- Closes the rear of the left hip's roll motor on a 1.3 m walking robot, and keeps fingers and dirt off its driver board.
- Datum: the motor axis, in the plane of the cast cradle's rear rim; y left, z up. The cap stands behind this plane.
- Rim outline: radius 46 mm about the axis, running straight to two corners of radius 4 centred at (y −47.5, z 55) and (−47.5, 4). Casting draft makes the rim 0.4 mm smaller all round. A cable pocket in that corner is open to the rear.
- The rim has M2.5 threads at (−28.8, −32.0), (32.0, −28.8) and (28.8, 32.0).
- Plugs and cable loops need 15 mm behind the rim, within a radius of 38 mm.
- It takes knocks when the robot falls on its back. Dry rooms.
- 3,000 a year.

The cap needs depth over the plugs but only has to cover the cable pocket in the corner. So it is a round cup on a thin skirt, moulded in black PC-ABS.

- **Cup:** 42.8 mm in radius and 19 mm deep, with 2 mm walls. That leaves 17 mm inside for the 15 mm of cabling. Its sides have 2° of draft, and a 3.5 mm rounding takes the edge off for knocks.
- **Skirt:** 3 mm thick. It follows the cradle's outline 0.5 mm inside, so it stays within the drafted rim and still shuts the pocket.
- **Screws:** the threads lie 43 mm from the axis, right at the cup's wall. Each screw therefore stands in a notch that is open to the side and backed by a boss. The heads clamp 3 mm of plastic at the rim, so M2.5 × 8 screws are long enough and a straight driver reaches them from behind.

The model, in OpenSCAD:

```openscad
// Left hip cap. x forward, y left, z up; the origin lies on the motor axis, 31 mm in front of the rim's plane.

$fn = 180;

ROLL_OUT = 52;
DRAFT = 1.5;
SLOPE = tan(DRAFT);
CLEAR = 2.9;
HEAD = 4.5;         // across the head of an ISO 4762 M2.5 screw
GRIP = 3;
eps = 0.01;

CRADLE_R = 46;
CRADLE_BACK = -31;
CRADLE = [[0, 0, CRADLE_R], [4.5 - ROLL_OUT, 55, 4], [4.5 - ROLL_OUT, 4, 4]];
ROLL_SOCKETS = atan2(0.9, -1);   // the way the roll drive's sockets open
CAP_R = 42.8;
CAP_HEIGHT = 19;
CAP_SCREW_R = 43;

// The outline round circles [u, v, r], drawn downward from start with draft.
module slab(circles, start, height, inset = 0, draft = DRAFT) {
    translate([0, 0, start]) mirror([0, 0, 1]) hull()
        for (c = circles)
            translate([c[0], c[1], 0])
                cylinder(h = height, r1 = c[2] - inset, r2 = c[2] - inset - height * tan(draft));
}

// A round boss or recess of radius r at start, with draft downward and its far edge rounded.
module drum(r, start, height, edge, draft = DRAFT) {
    middle = r - (height - edge) * tan(draft) - edge / cos(draft);
    steps = 24;
    translate([0, 0, start]) mirror([0, 0, 1]) rotate_extrude()
        polygon(concat(
            [[0, 0], [r, 0]],
            [for (k = [0:steps])
                let (a = draft + (90 - draft) * k / steps)
                [middle + edge * cos(a), height - edge + edge * sin(a)]],
            [[0, height]]));
}

// Places its children at the screws' seats, z the way the screws point.
module at_seats() {
    for (k = [1:3]) {
        a = ROLL_SOCKETS + 90 * k;
        translate([CAP_SCREW_R * cos(a), CAP_SCREW_R * sin(a), CRADLE_BACK - GRIP])
            children();
    }
}

// Drafted bosses on the heads' side, from beyond the face where the screwed pieces meet.
module bosses(d, reach) {
    over = 2;
    at_seats() translate([0, 0, GRIP - reach])
        cylinder(h = reach + over, d1 = d + SLOPE * reach, d2 = d - SLOPE * over);
}

// Moulded wells for the heads, with their clearance holes.
module wells(depth) {
    head = HEAD + 0.5;
    top = head + SLOPE * depth;
    end = GRIP + 0.5;
    at_seats() rotate_extrude()
        polygon([[0, -depth], [top / 2, -depth], [head / 2, 0],
                 [CLEAR / 2 + SLOPE * end, 0], [CLEAR / 2, end], [0, end]]);
}

module motor_cap(wall = 0) {
    drum(CAP_R - wall, CRADLE_BACK + wall / 2, CAP_HEIGHT - wall / 2, 3.5 - wall, draft = 2);
}

// A black cap with three notches for its screws, on a thin skirt.
module hip_cap_moulding() {
    difference() {
        union() {
            motor_cap();
            slab(CRADLE, CRADLE_BACK, 3, inset = 0.5, draft = 4);
        }
        difference() {
            motor_cap(2);
            bosses(8.6, CAP_HEIGHT);
        }
        wells(CAP_HEIGHT);
    }
}

rotate([90, 0, 90]) hip_cap_moulding();
```
